- Holds a safety laser scanner head down at the front of a patrol robot. The scan plane has to stay level within 0.5°.
- Datum: top of the deck, midway between two M5 threads that are 70 mm apart across the robot.
- Scanner: 650 g, 116 mm across, 60 mm high, centred 115 mm ahead. Its mounting face looks up, 62 mm above the deck, with M5 threads 42 mm to each side, at 91 and 127 mm ahead.
- A sheet-metal liner lies in between. Its foot begins 25 mm ahead; its roof is 45.5 mm up, from 43 mm ahead onward, with a notch for the scanner to hang through.
- Tower posts stand 36 mm behind the datum.
- Shocks of 5 g from floor joints; dry, dusty.
- 100 a year.

The scanner hangs through the liner's roof, and the only threads are behind it. That makes a Z of one strip: a foot on the deck, an upright, and an arm that reaches forward above the liner's roof. Two bends in 3 mm S235 do it.

The upright's front face is 22 mm ahead of the threads, 3 mm short of the liner's foot. The arm's underside is at 62 mm, where the scanner's face must be.

A 5 g shock is 32 N. At 115 mm from the foot's screws that gives 3.7 N m, and across their holes, where 89 × 3 mm of sheet is left, it is 27 MPa. At rest, the scanner's weight tips the arm by about 0.1°. Steel helps here: aluminium of the same thickness would tip three times as far.

The bends can cost more. A press brake holds each to about 1°, so the arm may come out 2° off the foot and miss the 0.5°, and play in the holes can't correct that. So after bending, the arm is trued parallel to the foot within 0.3°, which is 0.6 mm over its 117 mm. A height gauge checks it, with the foot clamped to a surface plate. With the 0.1° of sag that makes 0.4°.

All six holes are 5.5 mm, which leaves some play to square the scanner up before tightening.

The part in CadQuery (millimetres):

```python
"""Scanner bracket. The front is -y, and the brief's datum lies at (0, -131, 132)."""

import cadquery as cq

DECK_Z = 126
DECK_T = 6
DECK_TOP = DECK_Z + DECK_T
SCANNER_Y = -246
SCANNER_TOP = 194
SCANNER_SCREWS = [(a * 42, y) for a in (-1, 1) for y in (-24, 12)]
HANGER_W, HANGER_T, HANGER_SCREWS = 100, 3, [(s * 35, -131) for s in (-1, 1)]
# After bending, the arm is trued parallel to the foot within 0.3 degrees, or 0.6 over its length
ARM_END, WEB_Y, FOOT_END = -270, -153, -120
BEND_IN, BEND_OUT = HANGER_T, 2 * HANGER_T
CLEAR = {3: 3.4, 4: 4.5, 5: 5.5, 6: 6.6, 8: 9}

# The section of the bent sheet: arm, web and foot
bracket = (
    cq.Workplane("YZ")
    .moveTo(ARM_END, SCANNER_TOP)
    .lineTo(WEB_Y - BEND_IN, SCANNER_TOP)
    .tangentArcPoint((BEND_IN, -BEND_IN))
    .lineTo(WEB_Y, DECK_TOP + BEND_OUT)
    .tangentArcPoint((BEND_OUT, -BEND_OUT))
    .lineTo(FOOT_END, DECK_TOP)
    .lineTo(FOOT_END, DECK_TOP + HANGER_T)
    .lineTo(WEB_Y + BEND_OUT, DECK_TOP + HANGER_T)
    .tangentArcPoint((-BEND_IN, BEND_IN))
    .lineTo(WEB_Y + HANGER_T, SCANNER_TOP - BEND_IN)
    .tangentArcPoint((-BEND_OUT, BEND_OUT))
    .lineTo(ARM_END, SCANNER_TOP + HANGER_T)
    .close()
    .extrude(HANGER_W / 2, both=True)
)

# Screw holes through the arm and the foot
holes = (
    cq.Workplane("XY", origin=(0, 0, DECK_TOP))
    .pushPoints([(x, SCANNER_Y - y) for x, y in SCANNER_SCREWS] + HANGER_SCREWS)
    .circle(CLEAR[5] / 2)
    .extrude(SCANNER_TOP + HANGER_T - DECK_TOP)
)

result = bracket.cut(holes)
```
